This rod half closes the joint that clamps a pneumatic piston. Its partner comes through the piston as an 8.47 mm pilot, reaching 4 mm past this part's inner shoulder, followed by a 15 mm M8 x 1 stud whose first 2 mm are thread run-out and whose last 1 mm is chamfered. The shoulder presses with 13.8 kN on a 7075 aluminium flange with an 8.5 mm bore, which yields at about 455 MPa. Towards the load it slides in a 12 mm bush and lip seal, and ends 158 mm from the inner shoulder in another, with M10 x 1.25 over 22 mm and 10 mm spanner flats beside it. The air force is 830 N, the halls are damp, and 10,000 are made a year.

The socket has to fit inside a 12 mm rod without starving the shoulder. It starts with an 8.5 mm bore, 8 mm deep, which takes the pilot's 4 mm and then the stud's run-out. The M8 x 1 thread follows to 21.5 mm, and about 10 mm of it is fully engaged. The core hole goes to 25 mm, so neither tap nor stud bottoms.

After its edge breaks, the shoulder is a ring from 9.1 to 11.56 mm, 40 mm². The clamp puts 345 MPa on the flange, below its 455, so these edges are kept small: 0.3 mm inside and 0.2 mm outside.

Quenched and tempered stainless 420 bar is turned, bored and tapped, the flats are milled, and the shank is ground to 11.96 mm and polished for the seal. No plating is needed against the damp. A 1.5 mm taper at the outer shoulder spares the seal's lip in assembly.

CAD program (build123d, mm):

```python
"""Female rod."""

from math import radians, tan
from build123d import *

STROKE = 100
BODY_L = 94 + STROKE
ROD_SIZE = 12
ROD_D = ROD_SIZE - 0.04  # f8
TIP_D = 10
TIP_L = 22
FLATS_AF, FLATS_L, FLATS_RUNOUT_R = 10, 6, 2
SHOULDER_OUT = 26
EDGE, FINE_EDGE = 0.3, 0.2
DRILL_POINT = tan(radians(31))  # height over radius of a 118 degree point
PISTON_L = 24
PISTON_BORE = 8.5
SLEEVE_FLANGE = 3
ROD_START = PISTON_L / 2 + SLEEVE_FLANGE
ROD_L = (BODY_L + STROKE) / 2 + SHOULDER_OUT - ROD_START
ROD_LEAD_L, ROD_LEAD = 1.5, 0.5  # lead-in for the rod seal
RELIEF_W, RELIEF_DEPTH, THREAD_CHAMFER = 2.5, 0.9, 1
STUD_D = 8
STUD_PITCH = 1
STUD_DRILL = STUD_D - STUD_PITCH
PILOT_SEAT_DEPTH, STUD_TAP_DEPTH, STUD_DRILL_DEPTH = 8, 21.5, 25


def half_section(points):
    """A face of (radius, z) corners, to be revolved about z."""
    with BuildSketch(Plane.XZ) as section:
        with BuildLine():
            Polyline(*points, close=True)
        make_face()
    return section.sketch


def ring_section(inner_d, outer_d, z, length):
    """The half section of a plain ring or groove."""
    return half_section([(inner_d / 2, z), (outer_d / 2, z), (outer_d / 2, z + length), (inner_d / 2, z + length)])


def drilling(d, depth):
    """What a twist drill takes away, from z = 0 down."""
    with BuildPart() as hole:
        revolve(half_section([(0, 0), (d / 2, 0), (d / 2, -depth), (0, -depth - d / 2 * DRILL_POINT)]), Axis.Z)
    return hole.part


def circles(builder, d, z):
    """The round edges of that diameter at that height."""
    rounds = builder.edges().filter_by(GeomType.CIRCLE)
    return [e for e in rounds if abs(e.radius - d / 2) < 1e-4 and abs(e.arc_center.Z - z) < 1e-4]


def rod_half():
    """What both halves share: the ground shank, the spanner flats and the threaded tip."""
    with BuildPart() as rod:
        shank = [(0, 0), (ROD_D / 2, 0), (ROD_D / 2, ROD_L - ROD_LEAD_L), (ROD_D / 2 - ROD_LEAD, ROD_L), (0, ROD_L)]
        revolve(half_section(shank), Axis.Z)
        revolve(ring_section(0, TIP_D, ROD_L, TIP_L), Axis.Z)
        revolve(ring_section(TIP_D - 2 * RELIEF_DEPTH, ROD_D, ROD_L, RELIEF_W), Axis.Z, mode=Mode.SUBTRACT)
        chamfer(circles(rod, TIP_D, ROD_L + TIP_L), THREAD_CHAMFER)
        chamfer(circles(rod, ROD_D, 0), FINE_EDGE)
        with BuildSketch(Plane.YZ):
            with Locations((FLATS_AF / 2, ROD_L - FLATS_L)):
                RectangleRounded(ROD_SIZE, FLATS_L + RELIEF_W, FLATS_RUNOUT_R, align=Align.MIN)
            mirror(about=Plane.YZ)
        extrude(amount=ROD_SIZE, both=True, mode=Mode.SUBTRACT)
    return rod.part


with BuildPart() as rod:
    add(rod_half())
    with Locations(Plane.YX):
        CounterSinkHole(PISTON_BORE / 2, PISTON_BORE / 2 + EDGE, PILOT_SEAT_DEPTH, 90)
        Hole(STUD_D / 2, STUD_TAP_DEPTH)
        add(drilling(STUD_DRILL, STUD_DRILL_DEPTH), mode=Mode.SUBTRACT)

result = rod.part
```
